A stainless latch spindle, 9.94 mm in diameter, passes through a 14.3 mm hole in the 2 mm steel door of a laboratory oven, and needs a bearing there that lets it turn by hand without noticeable wobble for many years. With the door's outer face as datum, the handle's 16 mm shim runs against the bearing 3 mm in front, and the latch cam turns 17 mm behind, with a 16 mm wave washer between them that works at 0.8 mm height. A rough hand may push 120 N sideways on the handle 36 mm in front of the door; the door gets warm and is wiped with alcohol, and 400 bearings are needed a year.

A 2 mm sheet is far too short to guide a spindle that is pushed sideways 36 mm in front of it. The bush therefore uses the whole depth between shim and wave washer, which gives a bore 19.2 mm long. With 0.06 mm of play the handle moves only about 0.13 mm either way at its bar, and 120 N there puts 120 x 52.2 / 19.2 = 326 N on the outer end.

Brass C360 runs well on stainless steel without regular oiling and turns quickly. Shank, thread and reamed bore are made in one chucking, so they are concentric. Nickel protects the visible flange.

The shank has an M14 x 1 thread, so a thin nut clamps the door against the 24 mm flange and no weld marks the paint. The fine thread and its relief leave at least 1.35 mm of wall round the bore. The flange is 3 mm thick and gives the shim a flat face.

The part in build123d (millimetres):

```python
"""Latch bush."""

from build123d import *

CAM_X = 17
SPINDLE_D = 10
BUSH_FACE = 3
WAVE_H = 0.8


def turned(profile):
    """A solid round z, from (diameter, z) along its outside."""
    with BuildPart() as solid:
        with BuildSketch(Plane.XZ):
            Polygon((0, profile[0][1]), *[(d / 2, z) for d, z in profile], (0, profile[-1][1]), align=None)
        revolve(axis=Axis.Z)
    return solid.part


BUSH_END = WAVE_H - CAM_X
LATCH_BUSH = [(12.8, BUSH_END), (14, BUSH_END + 0.6), (14, -1.5), (12.7, -1.5), (12.7, 0), (24, 0), (24, BUSH_FACE - 1), (22, BUSH_FACE)]

with BuildPart() as bush:
    add(turned(LATCH_BUSH))
    Hole(SPINDLE_D / 2)

result = bush.part
```
